- Hangs a wire feeder and a solder reel beside a moving head; 1,200 a year, usable on either side.
- Datum: the head's centre line, its cover's lower edge and its back plate's rear face. Sizes are outward, up.
- Head: M4 threads at (38, 128) and (38, 152). The head's cover ends at 49 outward.
- Feeder, in front of the bracket: M3 threads at (109, 78), (109, 116) and (109, 138).
- Feeder lid: two hooks, 8 × 1 mm, enter at 66 and 98 outward, 157 to 158 up.
- Cables pass in grommets for 12 mm holes at (72, 116) and (82, 145).
- Reel spindle: M4 screw from behind at (107, 201).
- A fixed blade passes 7 mm behind the datum, 104 to 105 up.
- Load: feeder 1 kg, reel 0.5 kg, both about 45 mm in front; 6 m/s² sideways.

All the neighbours meet one plane, so the bracket can stay flat: a laser-cut plate with no fold, tumbled and powder coated. Turned over, it fits the other head.

The passing blade limits thickness to less than 7 mm. I take 5 mm, which leaves 2 mm. Screw heads and grommets do stand behind the plate. The nearest is the lower grommet, whose 17 mm flange ends 2.5 mm above the blade's path.

The main field is 80 × 150 mm. A tab 44 mm high reaches in behind the head to its two screws. Under sideways acceleration, 1.5 kg × 6 m/s² × 45 mm is about 405 N·mm on the tab, and 405 / (44 × 5² / 6) = 2.2 MPa. The weight, 45 mm in front, twists the tab with 3 × 660 / (44 × 5²) = 1.8 MPa more. The 5052 sheet is barely loaded.

The lid hooks into two slots, 12 × 4 mm, so it needs no hinge and lifts away when the wire jams.

The part in FreeCAD (millimetres):

```python
"""Feeder bracket. y runs rearward from the middle of its thickness, so its front face, at y = -2.5, lies on the back plate's rear face."""

import FreeCAD as App
import Part
from FreeCAD import Vector

RIGHT = Vector(1, 0, 0)
BACK = Vector(0, 1, 0)
UP = Vector(0, 0, 1)


def pair(half, middle=0):
    return middle - half, middle + half


def grid(xs, ys, zs):
    """All points with these coordinates; each is one number or several."""
    xs, ys, zs = (v if isinstance(v, (list, tuple)) else [v] for v in (xs, ys, zs))
    return [(x, y, z) for x in xs for y in ys for z in zs]


CLEAR = {3: 3.4, 4: 4.5, 5: 5.5, 6: 6.6, 8: 9}
WING_X, WING_Z, WING_T, WING_SCREWS = (50, 130), (66, 216), 5, (38, (128, 152))
SPINDLE_AT = (107, 201)
FEEDER_AT = (112, -27, 116)
FEEDER_Z = (-48, 41)
FEEDER_T = 6
LID_TABS = (-46, -14)
MOTOR_WAY = (-40, 0)
HEATER_WAY = (-30, 29)
FEEDER_SCREW_Z = (-38, 0, 22)  # the fixed blade passes between the heads of the lower two screws


def prism(corners, span, radius):
    """Extrudes an outline through corners (x, z) over a span of y, and rounds its corners."""
    low, high = span
    points = [Vector(x, low, z) for x, z in corners]
    solid = Part.Face(Part.makePolygon(points + points[:1])).extrude(BACK * (high - low))
    return solid.makeFillet(radius, [e for e in solid.Edges if e.BoundBox.YLength > (high - low) / 2])


def holes(points, d, depth):
    """Holes into the rear face."""
    return [Part.makeCylinder(d / 2, depth, Vector(*p), -BACK) for p in points]


def slot(point, length, width, depth):
    """A slot along x with round ends, the length between their centres."""
    a, b = Vector(*point) - RIGHT * (length / 2), Vector(*point) + RIGHT * (length / 2)
    side, end = UP * (width / 2), RIGHT * (width / 2)
    wire = Part.Wire([
        Part.LineSegment(a - side, b - side).toShape(),
        Part.Arc(b - side, b + end, b + side).toShape(),
        Part.LineSegment(b + side, a + side).toShape(),
        Part.Arc(a + side, a - end, a - side).toShape(),
    ])
    return Part.Face(wire).extrude(BACK * -depth)


(inner, outer), (low, high), (x, _, z) = WING_X, WING_Z, FEEDER_AT
tab_x, (tab_low, tab_high) = WING_SCREWS[0] - 9, pair(22, sum(WING_SCREWS[1]) / 2)
bracket = prism([(inner, low), (outer, low), (outer, high), (inner, high), (inner, tab_high), (tab_x, tab_high),
                 (tab_x, tab_low), (inner, tab_low)], pair(WING_T / 2), 2)
cuts = holes(grid(WING_SCREWS[0], WING_T / 2, WING_SCREWS[1]) + [(SPINDLE_AT[0], WING_T / 2, SPINDLE_AT[1])], CLEAR[4], WING_T)
cuts += holes(grid(x - FEEDER_T / 2, WING_T / 2, [z + v for v in FEEDER_SCREW_Z]), 3.6, WING_T)
cuts += holes([(x + u, WING_T / 2, z + v) for u, v in (MOTOR_WAY, HEATER_WAY)], 12, WING_T)
for tab in LID_TABS:
    cuts.append(slot((x + tab, WING_T / 2, z + FEEDER_Z[1] - 0.8), 8, 4, WING_T))

result = bracket.cut(cuts)
Part.show(result)
```
